Design the link between a mannequin's driven shoulder shaft and the plastic cap that carries its arm. One person with one tool must be able to free the arm from behind, and there may be no play in use.

Measure outward from the outer face of the front bearing's inner ring:
- The shaft is 10 mm in diameter and ends at 31 mm.
- Its key is 3 mm wide and 16 mm long with round ends, centred at 18 mm, and stands 1.2 mm proud.
- The inner ring is 13.8 mm outside; touch nothing else of the bearing.
- Fixed screw heads reach out to 2.7 mm, within a 39 mm circle.
- The cap's flat face lies at 8 mm. It can be bored up to 26 mm. It is 7 mm thick there, and the cap is hollow behind it.
- An 8 mm hole in the cap's back lets the tool in, 21 mm out and 8 mm off the shaft's axis.

The servo stalls at 9.8 N m. A push on the hand adds 17 N m of bending. Indoors, 80 a year.

A key and a clamp share the work: the key carries the torque and the clamp removes the play. At stall the key presses with 9.8 / 0.005 = 1,960 N on 13 × 1.2 mm, or 126 MPa, which 6061-T6 bears. The hub is turned from bar, then broached, drilled and slit.

Its nose is 13 mm across, so it meets only the inner ring. From there a 45° cone builds up a wall over the keyway as it widens to the flange. The flange is 41 mm across and 4 mm thick. Its back is 4 mm from the ring, 1.3 mm clear of the screw heads. Four countersunk M3 screws on a 32 mm circle go through it into the cap.

A 24 mm boss runs on into the cap. A 1.5 mm slit opposite the key is closed by an M4 screw 8 mm off the axis, its head in a counterbore that opens through the boss's side. There the head stands 1.8 mm out. Boss and head together measure 12 + 13.8 = 25.8 mm, which would pass a 26 mm bore only off centre and with 0.2 mm to spare, so the screw goes in through the hole in the cap's back once the hub is in place. Loosening it frees the arm.

The part in CadQuery (millimetres):

```python
"""Shoulder hub. z points outward along the shaft; the outer face of the bearing's inner ring lies at z = 2."""

import cadquery as cq

WALL = 4
SHOULDER_GAP = 6
M3_CLEAR = 3.4
M4_CLEAR = 4.5
M3_SINK = 6.8
BORE, WIDTH, COLLAR, KEY, KEYWAY = 10, 6, 13, 3, 1.4  # bearings 6900, key DIN 6885 3x3; KEYWAY: its depth in the hub
SEAT_W = 7
FLANGE_T = 3
FRONT_LIP = FLANGE_T - SEAT_W
HUB_FACE, HUB_T, HUB_D, HUB_PCD, HUB_BOSS_D, HUB_END = WALL + SHOULDER_GAP, 4, 41, 32, 24, 30
SLIT_W = 1.5
PINCH_X = -8
PINCH_Z = 23
PINCH_SEAT = 4
LEAD_IN, EDGE_BREAK = 0.5, 0.3
M4_COUNTERBORE = 7.5

bore, collar, boss, rim, c = BORE / 2, COLLAR / 2, HUB_BOSS_D / 2, HUB_D / 2, EDGE_BREAK
nose, back = FRONT_LIP + WIDTH, HUB_FACE - HUB_T

hub = (
    cq.Workplane("XZ")
    .polyline([(bore + c, nose), (collar, nose), (collar + back - nose, back), (rim, back), (rim, HUB_FACE), (boss, HUB_FACE), (boss, HUB_END - LEAD_IN), (boss - LEAD_IN, HUB_END), (bore, HUB_END), (bore, nose + c)])
    .close()
    .revolve(360, (0, 0, 0), (0, 1, 0))
)

keyway = cq.Workplane("XY").box(bore + KEYWAY, KEY, HUB_END, centered=(False, True, False))
slit = cq.Workplane("XY").box(rim + 1, SLIT_W, HUB_END, centered=(False, True, False)).translate((-rim - 1, 0, 0))
hub = hub.cut(keyway).cut(slit)

# countersunk from the back of the flange
back_face = cq.Workplane(cq.Plane(origin=(0, 0, back), xDir=(1, 0, 0), normal=(0, 0, -1)))
hub = (
    hub.copyWorkplane(back_face)
    .polarArray(HUB_PCD / 2, 45, 360, 4)
    .cskHole(M3_CLEAR, M3_SINK, 90, depth=HUB_T)
)

# pinch screw across the slit
pinch = cq.Workplane("ZX", origin=(PINCH_X, boss, PINCH_Z))
hub = hub.copyWorkplane(pinch).cboreHole(M4_CLEAR, M4_COUNTERBORE, boss - PINCH_SEAT, depth=boss)
hub = hub.copyWorkplane(pinch).hole(4, depth=HUB_BOSS_D)  # M4

result = hub
```
